Where two links of a surgical robot arm are screwed together, a turned neck is left round the joint. A rubber band covers its screws, but leaves a narrow strip bare.

- Neck: 113 mm diameter, 10.5 mm wide, measured from the link's shoulder.
- Rubber band: takes the 9 mm furthest from the shoulder. The strip to fill is the 1.5 mm next to it.
- Link beyond the rubber band: 118 mm outside; the strip should match it.
- It goes on after the links are joined, with no free end to slide it over, and must come off again for service.
- No load; wiped with disinfectant.
- Quantity: 300 a year.

The strip's width and the two diameters leave little to choose except how the ring gets on. It has a single 0.5 mm slit and springs open over the closed seam.

That decides the material. The ring is 2.35 mm wide radially, so even pulled quite straight it strains by 1.18 / 57.8 = 2%. Acetal recovers from that, and it stands disinfectant. A metal ring of this section would stay bent.

It is laser-cut from 1.5 mm sheet, so the sheet sets the width and no tool is needed. The outside is 118 mm, the same as the link beyond the band. The inside is 113.3 mm: 0.15 mm of play all round lets it close fully on the neck, so that the slit stays a fine line.

The model, in CadQuery:

```python
"""Large seam ring."""

import cadquery as cq

RING_T, RING_SLIT = 1.5, 0.5  # the thin ring at each seam


class LARGE:
    """Axes 1 to 3."""
    barrel_d = 118
    neck_d = 113


j = LARGE

part = cq.Workplane("XY").circle(j.barrel_d / 2).circle((j.neck_d + 0.3) / 2).extrude(RING_T)
slit = cq.Workplane("XY").box(j.barrel_d, RING_SLIT, RING_T, centered=(False, True, False))

result = part.cut(slit)
```
